This carrier holds a mower's blade motor and moves 20 mm up and down from mid-height to set the cut. Datum: blade axis; z from the ground at mid-height (mm).

- Motor: 63 across, 72 high, standing at z = 74; pilot 25, four M4 screws at radius 21, O-ring 51.5 x 2 beneath.
- Blade guard below, against z = 71: bore 61, four 4.2 mm thread-forming screws at radius 39.5, at 45 degrees.
- Guide rods: 8 mm, at (−55, ±62), in chassis bosses that end at z = 115.
- Lead nut at (−92.4, 0): flange top z = 128.5, barrel 10.2, two 2.9 mm screws at y = ±8.
- Pinion on the lead screw: 40 across, its teeth from z = 162 at every cutting height.
- Rubber bellows: lip bore 92, z = 154 to 163, clamped by a 7.6 mm cable tie.
- The chassis opening is 97 wide up to z = 106; the lid limits the top to z = 176.
- Loads: 19 N weight, 0.5 N m, 100 N sideways on the guard.
- Motor heat, splashes outside; 20,000 a year.

The nut lifts 37 mm behind the rods and the weight hangs 55 mm in front of them, so the sleeves tilt and rub. With 38 mm of straight bore, greased (friction about 0.12), the lift must be (1 + 2 x 0.12 x 55 / 38) / (1 − 2 x 0.12 x 37 / 38) = 1.8 times the weight. Sleeves half as long would make it 3.2 times.

PA6-GF30 stays stiff beside a warm motor. One moulding joins cup, sleeves and nut arm, and the sleeves are then drilled parallel to 8.3 mm, since moulded bores would wander.

The cup is 90 mm across at its floor, which clears the chassis opening at every height. A groove in the floor takes the O-ring, and a ring beneath backs it and centres the guard. The guard's screw bosses stand inside, so the outside stays smooth for the bellows, whose lip ends against a shoulder.

A 3 mm flange at the top carries the sleeves. From it an arm of channel section reaches down to the nut, with ribs and gussets against bending.

CAD program (FreeCAD, mm):

```python
"""Motor cup. Holds the blade motor on an O-ring. Two greased sleeves slide on the guide rods, and an arm of channel section carries the lead nut."""

import math
import FreeCAD as App
import Part
from FreeCAD import Vector

WALL, DRAFT, COVE = 3, 1.2, 1.5  # mouldings; the radius inside most corners, and round the cup's lower edge
THIN_COVE = 1.2
SHUT_OFF = 3.5
BOSS = 8.4
PILOT = 3.4
SMALL_BOSS = 6
SMALL_PILOT = 2.3
SIDES = (-1, 1)  # right, left


def pairs(*places):
    """Each place on the right and on the left."""
    return [(x, s * y) for x, y in places for s in SIDES]


KNOB_X = -77
FLOOR_Z = 94
BLADE_X = 130
BLADE_MOTOR_SCREWS = 21
O_RING = (51.5, 2)
DECK_PILOT = 30.5
CUP_Z = 71
CUP_TOP = 175
CUP_R = 45
DECK_SCREWS = 39.5
COLLAR_R = 51
RODS = pairs((75, 62))
SLEEVE_Z = 136
SLEEVE_BORE = 8.3
MODULE = 2
GEAR_TEETH = 96
PINION_TEETH = 18
GEAR_GROWTH = 0.6  # opens the centres of the lead screw's pinion and the gear that drives it, since both outgrow the lid when hot and damp
SCREW_X = KNOB_X + MODULE * (GEAR_TEETH + PINION_TEETH) / 2 + GEAR_GROWTH
NUT_Z = 125
NUT_SCREWS = 8
UP = Vector(0, 0, 1)


def tan(degrees):
    return math.tan(math.radians(degrees))


def both_sides(half):
    """A left half's points, followed by their mirror images."""
    return [*half, *((x, -y) for x, y in reversed(half) if y)]


def outline(points, z=0, r=0, grow=0):
    """A level polygon with corners of radius r (one for all, or a list), grown all round."""
    turn = math.copysign(1, sum(a[0] * b[1] - b[0] * a[1] for a, b in zip(points, [*points[1:], points[0]])))
    corners, edges = [], []
    for k, (point, radius) in enumerate(zip(points, r if isinstance(r, list) else [r] * len(points))):
        at, before, after = Vector(*point, z), Vector(*points[k - 1], z), Vector(*points[(k + 1) % len(points)], z)
        a, b = (at - before).normalize(), (after - at).normalize()
        bend = math.acos(max(-1, min(1, a.dot(b))))
        at = at + (a + b).cross(Vector(0, 0, turn)) * (grow / (1 + a.dot(b)))
        radius = radius and max(radius + grow * math.copysign(1, a.cross(b).z * turn), 0.4)
        reach = radius * math.tan(bend / 2)
        if radius:
            corners.append([at - a * reach, at + (b - a).normalize() * (radius * (1 / math.cos(bend / 2) - 1)), at + b * reach])
        else:
            corners.append([at])
    for corner, following in zip(corners, [*corners[1:], corners[0]]):
        if len(corner) > 1:
            edges.append(Part.Arc(*corner).toShape())
        edges.append(Part.LineSegment(corner[-1], following[0]).toShape())
    return Part.Wire(edges)


def between(low, high):
    """The solid through two outlines of like edges: flat where these are straight, and ruled where they are round."""
    faces = [Part.Face(low), Part.Face(high)]
    for a, b in zip(low.Edges, high.Edges):
        if isinstance(a.Curve, Part.Circle):
            faces.append(Part.makeLoft([Part.Wire([a]), Part.Wire([b])], False, True).Faces[0])
        else:
            p, q, s, t = (v.Point for v in (a.Vertexes[0], a.Vertexes[-1], b.Vertexes[-1], b.Vertexes[0]))
            faces.append(Part.Face(Part.makePolygon([p, q, s, t, p])))
    solid = Part.Solid(Part.Shell(faces))
    if solid.Volume < 0:
        solid.reverse()
    return solid


def prism(points, z0, z1, r=0, draft=DRAFT):
    """That outline at z0, narrowing toward z1 by the draft."""
    return between(outline(points, z0, r), outline(points, z1, r, -abs(z1 - z0) * tan(draft)))


def pins(places, d, tip, root, draft=0.6, seams=None):
    """Upright bosses or core pins, d across at the tip and wider toward the root. The seams (degrees) can be turned to where other walls hide them."""
    length = abs(tip - root)
    radii = [d / 2, d / 2 + length * tan(draft)]
    if tip > root:
        radii.reverse()
    solids = []
    for (x, y), seam in zip(places, seams or [0] * len(places)):
        base = Vector(x, y, min(tip, root))
        pin = Part.makeCone(*radii, length, base, UP) if draft else Part.makeCylinder(d / 2, length, base, UP)
        solids.append(pin.rotated(base, UP, seam) if seam else pin)
    return solids


def holes(places, d, z0, z1):
    return pins(places, d, z0, z1, 0)


def rib(a, b, tip, root, t=1.4):
    """An upright rib from a to b, t thick at its tip."""
    side = Vector(b[1] - a[1], a[0] - b[0], 0).normalize() * (t / 2)
    return prism([(p[0] + s * side.x, p[1] + s * side.y) for p, s in ((a, 1), (b, 1), (b, -1), (a, -1))], tip, root, draft=-0.6)


def around(r, count, start=0, at=(0, 0)):
    return [(at[0] + r * math.cos(a), at[1] + r * math.sin(a)) for a in (math.radians(start + 360 * k / count) for k in range(count))]


def upright(profile, r=0):
    """The face of a profile of (x, z)."""
    return Part.Face(outline(profile, 0, r)).rotated(Vector(0, 0, 0), Vector(1, 0, 0), 90)


def spun(profile, at=(0, 0)):
    """A profile of (radius, z), revolved about an upright axis."""
    return upright(profile).revolve(Vector(0, 0, 0), UP, 360).translated(Vector(*at, 0))


def across(profile, half, r=0):
    """A side view of (x, z), drawn out to both sides."""
    return upright(profile, r).translated(Vector(0, half, 0)).extrude(Vector(0, -2 * half, 0))


def edges_at(shape, *points):
    return [min(shape.Edges, key=lambda edge: edge.distToShape(Part.Vertex(*p))[0]) for p in points]


def rim_at(shape, z):
    """The level edges centred at that height."""
    return [e for e in shape.Edges if abs(e.CenterOfMass.z - z) < 0.01]


def roots(shape, z):
    """The edges in which walls and bosses stand on the level faces at that height."""
    levels = [f for f in shape.Faces if isinstance(f.Surface, Part.Plane) and f.BoundBox.ZLength < 0.01 and abs(f.CenterOfMass.z - z) < 0.01]
    return [edge for f in levels for rim in f.Wires if not rim.isSame(f.OuterWire) for edge in rim.Edges]


CENTRE = [(0, 0)]
MOTOR_SCREWS, DECK_PLACES = around(BLADE_MOTOR_SCREWS, 4), around(DECK_SCREWS, 4, 45)
SLEEVES, NUT_AT = [(x - BLADE_X, y) for x, y in RODS], (SCREW_X - BLADE_X, 0)
NUT_PLACES = pairs((NUT_AT[0], NUT_SCREWS))
NUT_FOOT, NUT_ARM, ARM_HALF = NUT_Z + 3.5, NUT_AT[0] + 23, 26


def nut_well(top):
    """The plan of the bracket that carries the lead nut, widening upward."""
    return prism(both_sides([(NUT_ARM + 2, ARM_HALF), (NUT_ARM - 9, ARM_HALF), (NUT_AT[0] - 10, 15)]), NUT_FOOT, top, [0, 6, 6, 6, 6, 0], draft=-SHUT_OFF)


BELLOWS_Z, BELLOWS_T, FOLDS, FOLD_R = (FLOOR_Z + WALL + 1, CUP_TOP - 12), 1.4, 4, (52, 61)


def bellows_inside():
    """The inner profile, from the lip on the collar round the chassis opening to the lip on the cup."""
    low, high = BELLOWS_Z[0] + 9, BELLOWS_Z[1] - 9
    folds = [(FOLD_R[k % 2], low + (high - low) * k / (2 * FOLDS)) for k in range(1, 2 * FOLDS)]
    cup = CUP_R + (high - CUP_Z) * tan(0.8) - 0.1
    return [(COLLAR_R - 0.2, BELLOWS_Z[0]), (COLLAR_R - 0.2, low), *folds, (cup, high), (cup, BELLOWS_Z[1])]


under, floor, foot, arm, r, ring = CUP_TOP - WALL, CUP_Z + WALL, NUT_FOOT, NUT_ARM, SLEEVE_BORE / 2, sum(O_RING) / 2

room = pins(CENTRE, 2 * CUP_R - 5, floor, CUP_TOP + 1, 0.8, [45])[0]
room = room.makeFillet(COVE, rim_at(room, floor))
room = room.cut(pins(DECK_PLACES, BOSS, floor + 11, CUP_Z, seams=[45, 135, 225, 315]))

cup = pins(CENTRE, 2 * CUP_R, CUP_Z, CUP_TOP, 0.8)[0]
cup = cup.makeFillet(COVE, rim_at(cup, CUP_Z))
cup = cup.multiFuse([
    spun([(ring - 1.6, CUP_Z + 1), (ring - 1.5, CUP_Z - 1.6), (DECK_PILOT - 0.3, CUP_Z - 1.6), (DECK_PILOT - 0.2, CUP_Z + 1)]),  # backs the O-ring's groove, and centres the blade guard
    prism(both_sides([(arm, 74), (-40, 74), (56, 34)]), CUP_TOP, under, 14),
    *pins(CENTRE, 2 * (bellows_inside()[-1][0] + BELLOWS_T), BELLOWS_Z[1], under + 1, seams=[149.5]),  # stops the bellows' lip, and the tie once it has squeezed that by a quarter
    *pins(SLEEVES, 13, SLEEVE_Z, under + 1, seams=[90, -90]),
]).removeSplitter()
cup = cup.makeFillet(COVE, roots(cup, under))

bracket = nut_well(CUP_TOP).common(across([(arm - 40, foot), (arm + 1.7, foot), (arm + 2.5, CUP_TOP), (arm - 0.1, CUP_TOP), (arm - 1, foot + WALL), (arm - 40, foot + WALL)], 30, [0, 0, 0, 0, COVE, 0]))
cup = cup.fuse(bracket).removeSplitter()
gusset = across([(NUT_AT[0] - 6, foot + 1), (arm, foot + 1), (arm, foot + 15), (NUT_AT[0] - 6, foot + WALL + 0.5)], 20)
cup = cup.multiFuse([
    *pins(NUT_PLACES, SMALL_BOSS - 0.6, foot + 9, foot + 1),
    *(gusset.common(rib((NUT_AT[0] - 7, s * 13), (arm + 2, s * 13), foot + 16, foot)) for s in SIDES),
    *(rib((x, y - math.copysign(5.5, y)), (x, math.copysign(40, y)), under - 7, under + 1) for x, y in SLEEVES),
]).removeSplitter()
flanks = [s * (ARM_HALF - 1.5) for s in SIDES]
cup = cup.multiFuse([rib((arm + 1, y), (arm + 8, y), foot + 1, under + 1, 1.6) for y in flanks]).removeSplitter()
cup = cup.makeFillet(THIN_COVE, edges_at(cup, (arm + 2.5, 0, under), *((arm + 2, y - s, foot + 20) for s, y in zip(SIDES, flanks))))  # inside the arm's channel
cup = cup.multiFuse([rib((arm + 2, y), (-38, y), under - 7, under + 1, 2) for y in flanks]).removeSplitter()

cup = cup.cut([
    room,
    *holes(CENTRE, 25.2, CUP_Z - 1, floor + 1),
    *holes(MOTOR_SCREWS, 4.5, CUP_Z - 1, floor + 1),
    *holes([NUT_AT], 10.4, foot - 1, foot + 12),
    *(spun([(0, SLEEVE_Z - 1), (r + 1.5, SLEEVE_Z - 1), (r, SLEEVE_Z + 0.5), (r, CUP_TOP - 0.5), (r + 1.5, CUP_TOP + 1), (0, CUP_TOP + 1)], at) for at in SLEEVES),
])
cup = cup.cut(spun([(ring - 1.3, floor - 0.8 * O_RING[1]), (ring + 1.3, floor - 0.8 * O_RING[1]), (ring + 1.4, floor + 1), (ring - 1.4, floor + 1)]))
cup = cup.cut([*pins(DECK_PLACES, PILOT - 0.1, floor + 9.5, CUP_Z - 1, 0.5), *pins(NUT_PLACES, SMALL_PILOT - 0.1, foot + 10, foot - 1, 0.5)])

result = cup.removeSplitter()
Part.show(result)
```
